Five wedge shoes carry a 250 kg reel, and this part carries the shoes. Heights are from the downward-facing seat in the surrounding sleeve, which is Ø134 below and Ø130 above.

- Shoes: 72° apart, backs leaning 12° outward toward the bottom, 42.2 mm from the centre line at height 62.5. Stem 12 mm wide; foot 20 wide, 3.7 thick. Travel 26 mm, captive. Each presses 0.5 kN down and 1.5 kN inward. Ears beside the stems descend to 75.2 and must land just beyond.
- Five M8 screws midway between the shoes, on radius 36, pull the part up to the seat; heads at 27.
- A Ø45.7 hub slides down the centre.
- Nose plate at −8, with an Ø87 opening and five M6 screws on radius 56, midway between the shoes.
- A 5 mm locating pin projects 3 mm inward from the sleeve at −4, midway between two shoes.

The tracks must be greasable from below, amid paper dust. We need 100 a year.

Sliding wedges need hard tracks on a tough body, so I turn it from heat-treated 42CrMo4 and induction-harden and polish only the tracks.

The outside is a cone parallel to them, which keeps every T-groove 9 mm deep. The grooves are 12.4 and 20.4 mm wide, leaving 0.4 mm for grease, and run out at both ends for the cutter. Their lips pull the shoes inward as they rise.

An 8 mm high rim of Ø133.85 centres in the sleeve and takes the clamping. A notch in it fits the locating pin. The top is at 75 mm, 0.2 mm under the ears at the end of their travel.

The Ø46 bore that guides the hub is 48 mm long. Below it, an Ø87 hollow gives room for keys and a grease gun. Five M8 × 1 nipple holes start there, each meeting a 3 mm way that opens into a track where the shoe always covers it.

The model, in build123d:

```python
"""Ramp body.

Its base lies on z = 0, which is 8 mm below the seat in the sleeve. The constants that end in _Z are
heights above the gripper's nose, which is 25 mm below that seat. Each shoe bears a toothed jaw that grips the reel's core.
"""

from math import cos, radians, sin, tan
from build123d import *

BREAK = 0.5  # lead-in of bores, seats and spigots
EDGE = 1  # broken edge of large pieces, and start of threads
SLIDE_FIT = 0.4  # between flanks that slide in a greased groove
M6 = 6
M8_CLEAR = 9
M6_TAPPED, M6_DRILLED = 12.5, 15.5
DRILL_POINT = 140
PITCH = {5: 0.8, 6: 1, 8: 1.25, 10: 1.5, 12: 1.75, 24: 3}
DOWEL_D = 5
NIPPLE_THREAD = 8
NIPPLE_PITCH = 1
SLEEVE_Z = 11
JAWS = 5
SEAT_D, SEAT_DEPTH = 134, 14  # takes the ramp body's rim and the nose plate's spigot
SEAT_SPIGOT_D = SEAT_D - 0.15
BETWEEN_JAWS = 180 / JAWS  # degrees from a jaw to the screws and the locating pin
TIE_R, TIE_Z = 36, 52  # at 15 N m each clamps with 9 kN; the reel adds 0.5 kN
NOSE_SCREW_R = 56
JAW_Z, JAW_TIP_R, JAW_T = 87.5, 73.7, 15
JAW_R = JAW_TIP_R - JAW_T
RAMP_ANGLE = 12  # on greased tracks it tightens by itself once the teeth grip with a friction over 0.32, and frees itself when the reel is landed
SLOPE = tan(radians(RAMP_ANGLE))
RAMP_Z, RAMP_TOP_Z = 17, 100
RAMP_H, RAMP_RIM_H = RAMP_TOP_Z - RAMP_Z, SLEEVE_Z + SEAT_DEPTH - RAMP_Z
SHOE_DEPTH = 16.5  # from the jaw's seat to the track
GROOVE_R = JAW_R - SHOE_DEPTH + (JAW_Z - RAMP_Z) * SLOPE  # the tracks in the T-grooves, at the base
GROOVE_DEPTH, TEE_H = 9, 4
RAMP_HOLLOW_D, RAMP_HOLLOW_H, RAMP_BORE = 87, TIE_Z - RAMP_Z, 46  # open at the nose, for keys and grease gun
NOTCH_R, NOTCH_W, NOTCH_H = 63.5, DOWEL_D + 0.1, 12  # takes the sleeve's locating pin
NIPPLE_R, NIPPLE_TAPPED, NIPPLE_DRILLED = 31, 8, 20
GREASE_WAY_D, GREASE_WAY_RUN, GREASE_WAY_L = 3, 55, 16  # its mouth lies this far up the track, and is always under the shoe
SHOE_T = 12
SHOE_FOOT_W = 20
NEAR = 0.001


def half_section(*corners):
    """The face that a turned piece is revolved from; corners are (diameter, z)."""
    return Face(Wire.make_polygon([(d / 2, 0, z) for d, z in corners]))


def rims(piece, *places):
    """The round edges of a piece about its Z axis at these (diameter, z)."""
    circles = piece.edges().filter_by(GeomType.CIRCLE)
    return [e for e in circles for d, z in places if abs(2 * e.radius - d) < NEAR and (e.arc_center - Vector(0, 0, z)).length < NEAR]


def blind_hole(d, depth):
    """The room of a drilled hole with its point, from z = 0 down."""
    return Solid.revolve(half_section((0, 0), (d, 0), (d, -depth), (0, -depth - d / 2 / tan(radians(DRILL_POINT / 2)))), 360, Axis.Z)


def blind_thread(d, tapped, drilled, pitch=None):
    """The room of a tapped blind hole, from z = 0 down."""
    return blind_hole(d - (pitch or PITCH[d]), drilled) + Solid.make_cylinder(d / 2, tapped, Plane.XY.offset(-tapped))


def lead_in(d):
    """The room of the chamfer at the mouth of a hole, from z = 0 down."""
    return Solid.revolve(half_section((0, 0), (d + 2 * BREAK, 0), (d - 2 * BREAK, -2 * BREAK), (0, -2 * BREAK)), 360, Axis.Z)


def cone_d(z):
    """The ramp body's diameter at z above its base."""
    return 2 * (GROOVE_R + GROOVE_DEPTH / cos(radians(RAMP_ANGLE)) - z * SLOPE)


UPHILL = Plane((GROOVE_R, 0, 0), x_dir=(cos(radians(RAMP_ANGLE)), 0, sin(radians(RAMP_ANGLE))), z_dir=(-sin(radians(RAMP_ANGLE)), 0, cos(radians(RAMP_ANGLE))))

with BuildPart() as ramp:
    revolve(half_section(
        (RAMP_HOLLOW_D, 0), (SEAT_SPIGOT_D, 0), (SEAT_SPIGOT_D, RAMP_RIM_H), (cone_d(RAMP_RIM_H), RAMP_RIM_H), (cone_d(RAMP_H), RAMP_H),
        (RAMP_BORE, RAMP_H), (RAMP_BORE, RAMP_HOLLOW_H), (RAMP_HOLLOW_D, RAMP_HOLLOW_H)), Axis.Z)
    chamfer(rims(ramp, (RAMP_HOLLOW_D, 0), (SEAT_SPIGOT_D, 0), (RAMP_BORE, RAMP_H)), EDGE)
    chamfer(rims(ramp, (SEAT_SPIGOT_D, RAMP_RIM_H)), BREAK)
    with BuildSketch(UPHILL.offset(-GROOVE_DEPTH)) as tee:
        Rectangle(2 * GROOVE_DEPTH, SHOE_T + SLIDE_FIT, align=(Align.MIN, Align.CENTER))
        Rectangle(TEE_H, SHOE_FOOT_W + SLIDE_FIT, align=(Align.MIN, Align.CENTER))
    groove = extrude(tee.sketch, amount=1.2 * RAMP_H, mode=Mode.PRIVATE)
    grease_way = Plane(UPHILL.offset(GREASE_WAY_RUN).origin, z_dir=UPHILL.x_dir) * blind_hole(GREASE_WAY_D, GREASE_WAY_L)
    with PolarLocations(0, JAWS):
        add([groove, grease_way], mode=Mode.SUBTRACT)
    with Locations((0, 0, RAMP_HOLLOW_H)):
        with PolarLocations(NIPPLE_R, JAWS):
            add(blind_thread(NIPPLE_THREAD, NIPPLE_TAPPED, NIPPLE_DRILLED, NIPPLE_PITCH), rotation=(180, 0, 0), mode=Mode.SUBTRACT)
        with PolarLocations(TIE_R, JAWS, BETWEEN_JAWS):
            add([blind_hole(M8_CLEAR, RAMP_H), lead_in(M8_CLEAR)], rotation=(180, 0, 0), mode=Mode.SUBTRACT)
    with PolarLocations(NOSE_SCREW_R, JAWS, BETWEEN_JAWS):
        add(blind_thread(M6, M6_TAPPED, M6_DRILLED), rotation=(180, 0, 0), mode=Mode.SUBTRACT)
    with BuildSketch():
        with PolarLocations(NOTCH_R + NOTCH_W, 1, BETWEEN_JAWS):
            SlotCenterToCenter(2 * NOTCH_W, NOTCH_W)
    extrude(amount=NOTCH_H, mode=Mode.SUBTRACT)

result = ramp.part
```
